This cover closes the left side of a toy robot's gearbox, carries the outer ends of its shafts and keeps the grease in. Datum: x left from the robot's middle, y rearward from the wheel axis, z up from the floor, in mm.

The gearbox plate lies at x 16.2. Places (y, z):
- Output shafts, 3 across, with flanges ending at x 27.05: (0, 24.5) and (4.5, 44). The first drives a wheel whose hub begins at x 30.8.
- Pins of 1.5, ending at x 28: gears end at x 23.3 on (19.4, 20.3) and (10.2, 57.7), at x 26.7 on (11, 27.9) and (14.8, 47.8). Gear tips reach 9.4 from their axes, but only 8.4 on (19.4, 20.3) and (10.2, 57.7).
- Posts for 2 mm screws, as in the chassis boss below, 4.2 across near their ends at x 27.2: (4, 11.6), (31.8, 26), (24, 38), (−2.5, 56).

It also ties the gearbox to a chassis boss at x 25.3, y −15.5, top z 17, close to a round wall of 26 radius about x 0, y −33.5. A hand on the robot puts up to 17 N on the wheel shaft's bearing here. 200,000 a year.

Six shaft ends have to line up with the plate, so they are all moulded into one ABS shell with 1.2 mm walls. Separate bearings would only add cost at these loads.

The output shafts run in greased bores of 3.1 mm, 3.3 mm long, in bosses that end at x 30.5, just short of the wheel's hub. Their lead-ins leave about 2.9 mm to bear; for 17 N that is about 1.9 MPa.

Inner bosses stop 0.15 mm from each gear and hold the pins in 1.55 mm bores. Small pads outside thicken the cover behind the pins' ends.

Screw holes have play and would let the gears drift apart. So rings 1 mm deep fit over the first and last posts with 0.06 mm of play and locate the cover; the four screws only clamp.

A foot 1.5 mm thick reaches forward to the chassis boss. Its slot is open sideways, and its corner is cut away beside the round wall.

The part in CadQuery (millimetres):

```python
"""Left cover."""

import math
import cadquery as cq

DRAFT = 0.6
SLOPE = math.tan(math.radians(DRAFT))
CORNER_R = 0.6
CLEAR_D = 2.3
BOSS_D = 4.4
WHEEL_R = 24.5
AXLE = (0, WHEEL_R)  # y, z
MODULE = 0.5
LEFT_TRAIN = [(36, 10, 17), (35, 10, -42), (32, 8, -158)]  # 50.4 : 1
KICK_TRAIN = [(36, 8, 20), (36, 8, 115), (32, 8, 7)]  # 81 : 1
CAM = (4.5, 44)  # y, z
LAYERS = [(17.2, 19.7), (20.2, 22.9), (23.4, 26.3)]  # x of the wheels' faces, from the motor outward
PINION_OVER, GEAR_PLAY, GEAR_HUB_D = 0.4, 0.15, 4
PIN_D, PIN_L, PIN_X = 1.5, 12, 16
RUN = 0.1
JOURNAL_D = 3
FRAME_OUT = 16.2
COVER_X = 27.2
COVER_OUT = 28.4
PIP_X = 30.5
CASE_WALL = 1.2
BEARING_D = 5.4
CASE_BOTTOM = 7.3
CASE_TOP = 68.2
CASE_FRONT = -11.3
NOSE = [(CASE_FRONT, 31, 4), (CASE_FRONT, 16, 4), (-3, CASE_BOTTOM, 4), (33, CASE_BOTTOM, 3)]
BROWLINE = [(1, CASE_TOP, 4), (-8.3, 58, 4), (-8.3, 36, 3)]
COVER = [*NOSE, (36.5, 14, 3), (36.5, 29, 3), (28.4, 33, 2), (28.4, 56, 4), (19, CASE_TOP, 6), *BROWLINE]
COVER_SCREWS = [(4, 11.6), (31.8, 26), (24, 38), (-2.5, 56)]
COVER_SEAT_D, COVER_SEAT_H, COVER_PLAY = 7, 1, 0.06  # a cover's first and last post locate it
FRONT_FOOT = (25.3, -15.5, 17)
FOOT_T = 1.5


def outline(points, at):
    """A closed outline of lines and corner arcs across the x axis."""
    sketch = cq.Workplane("YZ", origin=(at, 0, 0))
    for k, (y, z, r) in enumerate(points):
        here = cq.Vector(y, z)
        back = (cq.Vector(*points[k - 1][:2]) - here).normalized()
        on = (cq.Vector(*points[(k + 1) % len(points)][:2]) - here).normalized()
        half = back.getAngle(on) / 2
        reach = r / math.tan(half)
        first = here + back * reach
        middle = here + (back + on).normalized() * (r / math.sin(half) - r)
        last = here + on * reach
        sketch = sketch.lineTo(first.x, first.y) if k else sketch.moveTo(first.x, first.y)
        sketch = sketch.threePointArc((middle.x, middle.y), (last.x, last.y))
    return sketch.close()


def rod(at, d, start, end, draft=DRAFT):
    """A round boss or pocket, d across at start, narrowing by the draft."""
    length = abs(end - start)
    return cq.Solid.makeCone(
        d / 2,
        d / 2 - length * math.tan(math.radians(draft)),
        length,
        cq.Vector(start, *at),
        cq.Vector(math.copysign(1, end - start), 0, 0),
    )


def bore(at, d, start, end):
    return cq.Solid.makeCylinder(d / 2, end - start, cq.Vector(start, *at), cq.Vector(1, 0, 0))


def seat_bore(at, mouth, end, d):
    """A core-pin hole with its lead-in."""
    return cq.Workplane(obj=bore(at, d, mouth, end)).union(rod(at, d + 0.6, mouth, mouth + 0.4, 40))


def polar(at, r, angle):
    return at[0] + r * math.cos(math.radians(angle)), at[1] + r * math.sin(math.radians(angle))


def train(start, stages):
    """The places of a train's shafts from its output to its motor."""
    shafts = [start]
    for wheel, pinion, way in stages:
        shafts.append(polar(shafts[-1], MODULE * (wheel + pinion) / 2, way))
    return shafts


def front_foot():
    x, y, z = FRONT_FOOT
    front, back = y - 3.2, CASE_FRONT + 1
    foot = (
        cq.Workplane("YZ", origin=(FRAME_OUT, (front + back) / 2, z + FOOT_T / 2))
        .rect(back - front, FOOT_T + 0.06)
        .extrude(COVER_OUT - FRAME_OUT, taper=DRAFT)
    )
    # the slot, open outward and widening that way
    x0, x1 = x - CLEAR_D / 2, x + 5
    narrow = CLEAR_D / 2
    wide = narrow + (x1 - x0) * SLOPE
    slot = (
        cq.Workplane("XY", origin=(0, 0, z - 1))
        .polyline([(x0, y - narrow), (x1, y - wide), (x1, y + wide), (x0, y + narrow)])
        .close()
        .extrude(4)
    )
    # what the cover's foot loses to the chassis's round wall
    pocket = (
        cq.Workplane("XY")
        .polyline([(FRAME_OUT, CASE_FRONT - 0.8), (FRAME_OUT + 9, CASE_FRONT - 10.6), (FRAME_OUT, CASE_FRONT - 10.6)])
        .close()
        .extrude(50)
    )
    return foot.cut(slot).cut(pocket)


room = (
    outline(COVER, FRAME_OUT)
    .offset2D(-CASE_WALL)
    .extrude(COVER_X - FRAME_OUT, taper=DRAFT)
    .faces(">X")
    .edges()
    .fillet(CORNER_R)
)

cover = (
    outline(COVER, FRAME_OUT)
    .extrude(COVER_OUT - FRAME_OUT, taper=DRAFT)
    .faces(">X")
    .edges()
    .fillet(CORNER_R + CASE_WALL)
    .union(front_foot())
    .cut(room)
)

for start, stages in ((AXLE, LEFT_TRAIN), (CAM, KICK_TRAIN)):
    output, second, first, _ = train(start, stages)
    for layer, at in enumerate((first, second)):
        face = LAYERS[layer + 1][1] + PINION_OVER + GEAR_PLAY
        cover = (
            cover.union(rod(at, GEAR_HUB_D, COVER_X, face))
            .union(rod(at, GEAR_HUB_D, COVER_OUT, COVER_OUT + 0.8))
            .cut(seat_bore(at, face, PIN_X + PIN_L + GEAR_PLAY, PIN_D + RUN / 2))
        )
    cover = cover.union(rod(output, BEARING_D, COVER_OUT, PIP_X))
    cover = cover.cut(seat_bore(output, COVER_X, PIP_X, JOURNAL_D + RUN))

for at in (COVER_SCREWS[0], COVER_SCREWS[-1]):
    mouth_x = COVER_X - COVER_SEAT_H
    cover = cover.union(rod(at, COVER_SEAT_D, COVER_X, mouth_x))
    cover = cover.cut(seat_bore(at, mouth_x, COVER_X, BOSS_D - 2 * SLOPE * (mouth_x - FRAME_OUT) + COVER_PLAY))

for at in COVER_SCREWS:
    cover = cover.cut(bore(at, CLEAR_D, COVER_X, COVER_OUT))

result = cover
```
